Where a track pulley's 24 mm acetal hub passes through the plastic side wall of a pool robot, the wall must be kept from wearing. From the outer face of the wall's boss, a hole of 28 mm tapers inward by 0.55° a side and is 10.2 mm deep, and the pulley's body turns 2 mm outside the face. The hub turns at 58 rpm both ways under about 50 N, or 75 N in a stall, in water with sand and no grease; 80,000 are needed a year, and a dealer must be able to change a worn one.

Pressure is low: 50 N over 24 x 10.2 mm is 0.2 MPa, at a rubbing speed of 0.07 m/s. Sand does the damage, so the choice falls on HDPE. It slides on acetal with water alone, takes grit into its surface and costs little to replace.

The sleeve is 10.2 mm long and has the same taper as its hole, 0.03 mm oversize a side. It pushes in by hand tool, tightens only at the end and comes out again. A flange 2 mm wide and 1.5 mm thick sets its depth and stays 0.5 mm clear of the pulley.

About 0.25 mm of play a side round the hub lets fine sand wash through and allows for moulding tolerance. The bore opens out at the flange to lead the hub in. It is a simple injection moulding, parted at the flange.

CAD program (CadQuery, mm):

```python
"""Pulley bush. Pushed into the chassis' wall, it carries the inner end of a pulley; z = 0 is the seat of its flange."""

import math
import cadquery as cq

PLAY = 0.25  # a side, on moulded running fits
GRIP = 0.03  # a side, on push fits; a shoulder, bead or key backs each of them
PULLEY_HUB = 24
HUB_BUSH, HUB_BUSH_Y = 28, (157.8, 168)  # outside diameter; inner end and seat of the flange


def tan(degrees):
    return math.tan(math.radians(degrees))


length, r, bore = HUB_BUSH_Y[1] - HUB_BUSH_Y[0], HUB_BUSH / 2 + GRIP, PULLEY_HUB / 2 + PLAY
bush = (
    cq.Workplane("XZ")
    .polyline([
        (bore - 0.12, -length),
        (r - 0.7, -length),
        (r - (length - 0.6) * tan(0.55), 0.6 - length),
        (r, 0),
        (r + 2, 0),
        (r + 2, 1.5),
        (bore + 0.6, 1.5),
        (bore, 0.9),
    ])
    .close()
    .revolve(360, (0, 0, 0), (0, 1, 0))
)

result = bush
```
